This pin joins the piston of a model steam engine to its crank.
- Datum: the crank's rear face. The crank is 2.5 mm thick, with a Ø2.0 hole right through.
- The piston's brass big end has a Ø2.0 bore and runs from 1.95 to 6.45 mm behind that face.
- The crank's front face passes 0.3 mm from a fixed block, so nothing may stand out there.
- Up to 7.7 N across the pin, at the big end's middle, 1,500 turns a minute.
- The pin stays in the crank for good, and turns in the big end.
- Hot condensate and oil. Make 200 a year.

A plain stepped pin does both jobs: one diameter to grip, one to run. It is turned from 303 stainless, which machines easily and doesn't rust in condensate.

The seat is Ø2.02, for a press of 0.02 mm. It is 2.3 mm long in a 2.5 mm crank, so the pin stops 0.2 mm short of the front face and can't touch the block. The running part is Ø1.96 and has 0.04 mm of play in the big end.

The whole pin is 9 mm long and ends 0.25 mm behind the big end, so practically all of the bore is supported. Bending is worst at the crank's face: 7.7 × 4.2 = 32 N·mm, or 44 MPa, well within the steel. Both ends have 0.3 mm chamfers, one to start the press and one to lead the piston on.

The model, in CadQuery:

```python
"""Crank pin. Its front end is z = 0, and +z points to the rear; the crank's rear face, the datum, is at z = 2.3."""

import cadquery as cq

BREAK = 0.3
PRESS = 0.02
PIN_D = 2
CRANK_T = 2.5
CRANK_PIN_D, CRANK_PIN_L, THRUST_L = 1.96, 9, 0.2
CRANK_PIN_SEAT = CRANK_T - THRUST_L

result = (
    cq.Workplane("XY")
    .circle((PIN_D + PRESS) / 2)
    .extrude(CRANK_PIN_SEAT)
    .faces(">Z")
    .workplane()
    .circle(CRANK_PIN_D / 2)
    .extrude(CRANK_PIN_L - CRANK_PIN_SEAT)
    .faces("<Z or >Z")
    .edges()
    .chamfer(BREAK)
)
```
